- Turns with a robot's shoulder reducer and pulls the rod that lifts the upper arm.
- Datum: shoulder axis and arm plane. The reducer's output face lies 185 mm from the plane: 284 mm across, twelve M16 on a 224 mm circle, one 10 mm dowel on that circle.
- On the same axis, a stub shaft comes from the reducer's side: 80 mm shank, 124 mm flange 16 mm thick, six M8 on a 102 mm circle. It runs in the lower arm's foot, which ends 109 mm from the plane.
- Rod pin 440 mm from the axis, in the plane. The pin and its sleeve are 52 mm across where they sit, with collars 132 mm apart. The rod's eye is 108 mm across and 40 mm wide, and swings from 20° to 160° to the crank.
- Half a degree past 160°, the fork's lugs meet a polyurethane buffer on the lower arm. It is 110 mm across and centred in the plane, 436 mm up the arm from the shoulder axis, with its face 90 mm behind the line from shoulder to elbow. It pushes back with up to 190 kN.
- Loads: 6.75 kN m rated, 16.8 peak; holding the load takes 33 kN along the rod at one end of its swing.
- 400 a year.

The reducer sits 185 mm to one side of the rod, so the crank is a disc with a dog-leg that ends in a fork. The fork takes the rod on both sides, with 50 mm between its lugs for the 40 mm eye, and is cut away so that the rod can swing to 20° and 160°.

At those ends the rod pulls almost along the crank, and its 33 kN bend and twist the offset. The dog-leg is therefore a thick, solid section. Its only opening is a well-rounded pocket, cored from below where the metal would be heaviest. It is 125 mm long, which leaves 16 mm of iron between its end and the fork's slot; at 140 mm it would leave only 7. I estimate about 90 MPa there, to be tested.

That is for holding only. At the 16.8 kN m peak the rod pulls 16.8 / (0.44 × sin 20°) = 112 kN, and the same estimate gives about 305 MPa. In walls this thick, EN-GJS-400-15 yields at 240 MPa and EN-GJS-500-7 at 290. The crank must therefore be cast in EN-GJS-700-2, which yields at 380, and be tested at 112 kN.

The buffer's 190 kN are not in this estimate either. At 0.436 m from the axis they turn the crank with 83 kN m, five times the peak. The reducer bears 17.5 kN m at most, so the upper arm, as it is stopped, pulls the rest through the rod: 65.5 / (0.44 × sin 19.5°) = 446 kN. The same estimate gives about 1200 MPa, three times the yield of EN-GJS-700-2. As drawn, the crank breaks on the buffer.

Before the crank is made, this end of the swing must get a buffer that stops the upper arm itself, so that the blow no longer passes through rod and crank. Fork and dog-leg must then be reckoned and tested for what still reaches them.

Ductile iron in a sand mould gives this shape in one piece, with a core round the fork. Three lugs on the rim, each with an 8 mm hole, hold the casting on the machine. The reducer's seat and the stub shaft's bore are finished in one holding, since both must turn about one axis.

The model, in build123d:

```python
"""Crank."""

import math
from collections import namedtuple
from functools import cache
from build123d import *

Boss = namedtuple("Boss", "place d height flare", defaults=[3])  # cast cone, faced on top
Seat = namedtuple("Seat", "place d depth through", defaults=[False])  # machined bore with a lead-in
Drilling = namedtuple("Drilling", "place kind d depth through pitch", defaults=[False, 0])
PITCH = {3: 0.5, 4: 0.7, 5: 0.8, 6: 1, 8: 1.25, 10: 1.5, 12: 1.75, 16: 2, 20: 2.5, 24: 3}
NEAR, FAR = -1, 1
SIDES = (NEAR, FAR)


def up(z):
    return Pos(0, 0, z)


def flank(side, y, x=0, z=0):
    """A place on a link's near or far flank, y out from the arm's plane."""
    return Pos(x, side * y, z) * Rot(-90 * side, 0, 0)


def polar(r, angle):
    return Pos(r * math.cos(math.radians(angle)), r * math.sin(math.radians(angle)), 0)


def ring(place, r, count, first=0):
    return [place * polar(r, first + 360 * k / count) for k in range(count)]


def both(size):
    return (-size, size)


def oblong(x0, x1, y0, y1, r):
    return [(x0, y0, r), (x1, y0, r), (x1, y1, r), (x0, y1, r)]


def tapped(places, m, depth, through=False, pitch=None):
    return [Drilling(p, "tap", m, depth, through, pitch or PITCH[m]) for p in places]


def plain(places, d, depth, through=True):
    return [Drilling(p, "drill", d, depth, through) for p in places]


def reamed(places, d, depth, through=True):
    return [Drilling(p, "ream", d, depth, through) for p in places]


CRANK_LENGTH = 440
DRAFT = 2
LEAD_IN = 1
DOWEL_D = 10
DOWEL_LENGTH = 24
TOOLING_D = 8  # holes that hold a casting on the machine and stay open in its flanks


def dowel_holes(places):
    return reamed(places, DOWEL_D, DOWEL_LENGTH / 2 + 2, False)


OUTPUT_Y = 185
OUTPUT_D = 284
OUTPUT_BOLTS = (112, 12, 15)
OUTPUT_DOWEL = polar(OUTPUT_BOLTS[0], 0)
STUB_D = 80
STUB_FLANGE = 16
STUB_FLANGE_R = 62
STUB_BOLTS = (51, 6)
LUG = 54
FORK_Y = 66
FORK_GAP = 25
FORK_BORE = 52
FORK_THROAT = [(-90, 130), (-90, -120), (45, -120), (45, -58, 12), (68, -32, 30)]  # about the rod's pin
CRANK_SLOT = FORK_THROAT + [(210, 12), (210, 130)]


def output_holes(side):
    face = flank(side, OUTPUT_Y)
    return tapped(ring(face, *OUTPUT_BOLTS), 16, 35) + dowel_holes([face * OUTPUT_DOWEL])


ROD_FORK = [flank(side, FORK_Y, -CRANK_LENGTH) for side in SIDES]
FORK_BOSSES = [Boss(p, 86, 15) for p in ROD_FORK]
FORK_SEATS = [Seat(p, FORK_BORE, FORK_Y - FORK_GAP, True) for p in ROD_FORK]
CRANK_R, CRANK_IN, CRANK_PARTING, CRANK_HUB = 158, 132, 137, Boss(flank(FAR, -115), 130, 20, 20)
CRANK_ROWS = [(-CRANK_LENGTH, -58, 56, -61, 61, 10), (-380, -84, 43, -69, 60, 14), (-320, -101, 32, -144, 46, 18), (-250, -113, 8, -185, -56, 18),
              (-200, -121, 44, -188, -113, 16), (-140, -122, 88, -188, -116, 14), (-80, -122, 104, -182, -126, 12)]
CRANK_POCKET, CRANK_POCKET_SIZE, CRANK_POCKET_R = Pos(-293.7, -86.1, -22) * Rot(0, 0, -55), (125, 48), 22  # cored from below in the thick of the bend, well rounded, and 16 clear of the fork's slot
CRANK_EARS, CRANK_EAR, CRANK_EAR_HOLE = (120, 255, 320), [(140, -42), (198, -24, 20), (198, 24, 20), (140, 42)], 178  # lugs on the rim take the tooling holes
CRANK_STUB = flank(NEAR, OUTPUT_Y - STUB_FLANGE)
CRANK_BOSSES = [Boss(flank(NEAR, OUTPUT_Y + 5), 306, 10)] + FORK_BOSSES
CRANK_SEATS = [Seat(flank(NEAR, OUTPUT_Y + 5), OUTPUT_D, 5), Seat(flank(NEAR, OUTPUT_Y), 2 * STUB_FLANGE_R + 2, STUB_FLANGE), Seat(CRANK_STUB, STUB_D, LUG, True)] + FORK_SEATS
CRANK_HOLES = (output_holes(NEAR) + tapped(ring(CRANK_STUB, *STUB_BOLTS), 8, 21)
               + plain([Rot(0, -angle, 0) * flank(NEAR, OUTPUT_Y, CRANK_EAR_HOLE) for angle in CRANK_EARS], TOOLING_D, OUTPUT_Y - CRANK_IN))
UNDERCUT_R = 2


def arc_corner(tip, a, b, back, half):
    inward, spread = (a + b).normalized(), 90 - math.degrees(half)
    return Edge.make_circle(back * math.tan(half), Plane(tip + inward * back / math.cos(half), inward, b.cross(a)), 180 - spread, 180 + spread)


def soft_corner(tip, a, b, back, half):
    return Edge.make_bezier(*(tip + leg * back * share for leg, share in ((a, 1), (a, 0.45), (b, 0.45), (b, 1))))


def sketch(plane, corners, rounding=arc_corner):
    """An outline with rounded corners. Where two radii would overlap, both shrink until they meet."""
    if sum(a[0] * b[1] - b[0] * a[1] for a, b in zip(corners, [*corners[1:], corners[0]])) < 0:
        corners = corners[::-1]
    tips, count = [Vector(c[0], c[1]) for c in corners], len(corners)
    legs = [((tips[k - 1] - p).normalized(), (tips[(k + 1) % count] - p).normalized()) for k, p in enumerate(tips)]
    halves = [math.radians(a.get_angle(b)) / 2 for a, b in legs]
    backs = [c[2] / math.tan(h) if len(c) > 2 else 0 for c, h in zip(corners, halves)]
    room = [min(1, 0.97 * (tips[k] - tips[k - 1]).length / (backs[k] + backs[k - 1] + 1e-9)) for k in range(count)]
    backs = [back * min(room[k], room[(k + 1) % count]) for k, back in enumerate(backs)]
    edges = []
    for k, (p, (a, b), back, h) in enumerate(zip(tips, legs, backs, halves)):
        edges.append(Edge.make_line(tips[k - 1] + legs[k - 1][1] * backs[k - 1], p + a * back))
        if back:
            edges.append(rounding(p, a, b, back, h))
    with BuildSketch(plane) as drawn:
        add(Face(Wire(edges)))
    return drawn.sketch


def spin(profile, x=0, mode=Mode.ADD):
    revolve(sketch(Plane.XZ.shift_origin((x, 0, 0)), profile), Axis((x, 0, 0), (0, 0, 1)), mode=mode)


def prism(plane, corners, start, end, mode=Mode.ADD):
    extrude(sketch(plane.offset(start), corners), end - start, mode=mode)


def across(corners, y0, y1, mode=Mode.ADD):
    """An outline in the arm's plane, from y0 to y1."""
    prism(Plane.XZ, corners, -y0, -y1, mode)


def hoop(r0, r1, z0, z1, mode=Mode.ADD):
    spin([(r0, z0), (r1, z0), (r1, z1), (r0, z1)], mode=mode)


def wall(corners, y0, y1, edge):
    """A cast wall: an outline in the arm's plane, drafted from y0 to y1, and rounded there."""
    plane = Plane((0, y0, 0), (1, 0, 0), (0, y1 - y0, 0))
    with BuildPart() as piece:
        extrude(sketch(plane, [(u, v * plane.y_dir.Z, *r) for u, v, *r in corners]), abs(y1 - y0), taper=DRAFT)
        fillet(piece.faces().sort_by(Axis.Y)[-1 if y1 > y0 else 0].edges(), edge)
    return piece.part


def round_end(row, side):
    """Rows that close a link in a half round about its pivot."""
    s, u0, u1, y0, y1, r = row
    mid, half, rows = (u0 + u1) / 2, (u1 - u0) / 2, []
    for angle in range(16, 81, 16):
        out, rise = half * math.sin(math.radians(angle)), half * math.cos(math.radians(angle))
        inset = 0.6 * r * (angle / 80) ** 4
        rows.append((s + side * out, mid - rise, mid + rise, y0 + inset, y1 - inset, min(r, 0.55 * rise)))
    return rows[::side]


def evenly(rows, count):
    """Rows at even steps, on curves that pass through the given ones and never overshoot them."""
    steps = [math.hypot(b[0] - a[0], b[1] - a[1]) ** 0.6 for a, b in zip(rows, rows[1:])]
    rates = [[(v - u) / h for u, v in zip(a, b)] for a, b, h in zip(rows, rows[1:], steps)]
    slopes = [rates[0], *([2 * p * q / (p + q) if p * q > 0 else 0 for p, q in zip(a, b)] for a, b in zip(rates, rates[1:])), rates[-1]]
    for i in range(count):
        s, k = i * sum(steps) / (count - 1), 0
        while k < len(steps) - 1 and s > steps[k]:
            s, k = s - steps[k], k + 1
        t, h = s / steps[k], steps[k]
        yield [(1 + 2 * t) * (1 - t) ** 2 * a + t * (1 - t) ** 2 * h * p + t * t * (3 - 2 * t) * b + t * t * (t - 1) * h * q
               for a, b, p, q in zip(rows[k], rows[k + 1], slopes[k], slopes[k + 1])]


def sculpt(rows, heading=0, origin=(0, 0), parting=0):
    """A smooth cast body through rows, heading so many degrees up from +x. It is drafted from the parting, or from its own middle."""
    upright = -1 if heading == 90 else 1
    sections = []
    for s, u0, u1, y0, y1, r in evenly(rows, 2 * len(rows)):
        mid = (y0 + y1) / 2 if parting is None else parting
        near, far = (abs(y - mid) * math.tan(math.radians(DRAFT + 1)) for y in (y0, y1))
        u0, u1 = sorted((upright * u0, upright * u1))
        plane = Plane(Pos(origin[0], 0, origin[1]) * Rot(0, -heading, 0) * Plane.YZ.offset(s).location)
        sections.append(sketch(plane, [(mid, u0), (y1, u0 + far, r), (y1, u1 - far, r), (mid, u1), (y0, u1 - near, r), (y0, u0 + near, r)], soft_corner))
    loft(sections)


def raise_bosses(bosses):
    for b in bosses:
        with Locations(b.place * up(-b.height / 2) * Rot(0, 0, 37)):
            Cone(b.d / 2 + b.height * math.tan(math.radians(b.flare)), b.d / 2, b.height)


def cut_seats(seats):
    for s in seats:
        r, depth = s.d / 2, s.depth + 0.5 * s.through
        with Locations(s.place):
            add(turned([(0, -depth), (r, -depth), (r, -LEAD_IN), (r + LEAD_IN, 0), (0, 0)]), mode=Mode.SUBTRACT)


def core_size(m, pitch):
    return round(m - pitch + 0.01, 1)


@cache
def hole_shape(kind, d, depth, through, pitch):
    r, tip = d / 2, 0.3
    if through or kind == "sink":
        end = [(r, -depth - 0.5 * through), (0, -depth - 0.5 * through)]
    elif kind == "tap":
        core, floor = core_size(d, pitch), depth + 3 * pitch
        end = [(r, -depth), (core / 2, -depth), (core / 2, -floor), (0, -floor - tip * core)]
    else:
        end = [(r, -depth), (0, -depth - tip * d)]
    return turned([(0, 0.5), (r, 0.5), *end])


def drill(holes):
    if holes:
        add([h.place * hole_shape(*h[1:]) for h in holes], mode=Mode.SUBTRACT)


def turned(profile, grooves=(), holes=(), undercuts=()):
    with BuildPart() as piece:
        spin(profile)
        for r, z0, z1 in grooves:
            hoop(r, r + 4, z0, z1, Mode.SUBTRACT)
        for r, z0, z1 in undercuts:
            spin([(r, z0, UNDERCUT_R), (r + 4, z0), (r + 4, z1), (r, z1, UNDERCUT_R)], mode=Mode.SUBTRACT)
        drill(holes)
    return piece.part


def panel(size, r):
    return oblong(*both(size[0] / 2), *both(size[1] / 2), r)


def fork_slot(slot, opening):
    across([(x - CRANK_LENGTH, opening * z, *r) for x, z, *r in slot], *both(FORK_GAP))


@cache
def crank_skin():
    with BuildPart() as skin:
        raise_bosses([Boss(flank(NEAR, OUTPUT_Y), 2 * CRANK_R, OUTPUT_Y - CRANK_IN)])
        fillet(skin.edges().filter_by(GeomType.CIRCLE), 4)
        sculpt(round_end(CRANK_ROWS[0], -1) + CRANK_ROWS, parting=None)
        raise_bosses([*CRANK_BOSSES, CRANK_HUB])
        add([Rot(0, -angle, 0) * wall(CRANK_EAR, -CRANK_PARTING, 6 - OUTPUT_Y, 5) for angle in CRANK_EARS])
    return skin.part


@cache
def crank_hollow():
    with BuildPart() as hollow:
        prism(Plane(CRANK_POCKET), panel(CRANK_POCKET_SIZE, CRANK_POCKET_R), -120, 0)
        fillet(hollow.faces().sort_by(Axis.Z)[-1].edges(), CRANK_POCKET_R - 2)
        fork_slot(CRANK_SLOT, 1)
    return hollow.part


skin = crank_skin()
hollow = crank_hollow()
seats = CRANK_SEATS
holes = CRANK_HOLES

with BuildPart() as piece:
    add(skin)
    add(hollow, mode=Mode.SUBTRACT)
    cut_seats(seats)
    drill(holes)

result = piece.part
```
